A drip tray hangs in a bar's worktop. Its well needs an edge to hang by, which also seals the cut-out and keeps splashes in.

All sizes are from the tray's centre, on the worktop's top face:
- The cut-out is 406 x 226 mm with 2 mm corners.
- The stainless well is 404 x 224 mm outside with 1 mm walls. Its upper edge is level with the worktop.
- A grate of 398 x 218 mm lies in the well and is lifted out daily. Its top is 1 mm above the worktop.
- The foot of a tap begins 124 mm behind the centre.

Well, grate and full glasses together weigh about 5 kg. Staff wipe across the edge with a cloth, and no drink may run under it into the cabinet. One per bar, 100 bars a year.

This is a flat frame of 2 mm 304, laser-cut, then TIG welded to the well and passivated. The same steel as the well makes the weld simple.

The opening is 400 x 220 mm. It leaves 1 mm all round the grate and covers the well's upper edge by 2 mm, so the weld is out of sight. At 2 mm thick, the frame stands 1 mm above the grate, and that step holds splashes back.

Outside it measures 430 x 240 mm. It rests on the worktop by 12 mm at the ends and 7 mm along the sides, which gives the silicone bed a continuous seat. The rear edge stays 4 mm clear of the tap's foot, so the 7 mm can hardly grow there.

The outer corners have a 15 mm radius, kind to a cloth, and still leave almost 7 mm of seat over the corners of the cut-out.

The upper edges have a 0.5 mm radius, both round the outside and round the opening. They come square and sharp from the laser, and left so they could cut a finger or snag the cloth, so the radius is ground on before passivating. Half of the 1 mm step above the grate stays upright, and still holds splashes back.

CAD program (FreeCAD, mm):

```python
"""Tray rim."""

import FreeCAD as App
import Part
from FreeCAD import Vector

TRAY_RIM = (430, 240, 2)
TRAY_RIM_R = 15
TRAY_OPEN = (400, 220)
TRAY_EDGE_R = 0.5  # on both upper edges, ground on before passivating


def slab(size, r, z=0):
    """A flat plate with round corners, standing on z."""
    length, width, height = size
    plate = Part.makeBox(length, width, height, Vector(-length / 2, -width / 2, z))
    corners = [e for e in plate.Edges if abs(e.CenterOfMass.z - (z + height / 2)) < 1e-3]
    return plate.makeFillet(r, corners)


rim = slab(TRAY_RIM, TRAY_RIM_R)
rim = rim.cut(slab((*TRAY_OPEN, 40), 1, z=-20))
upper_edges = [e for e in rim.Edges if abs(e.CenterOfMass.z - TRAY_RIM[2]) < 1e-3]
rim = rim.makeFillet(TRAY_EDGE_R, upper_edges)

result = rim
Part.show(result)
```
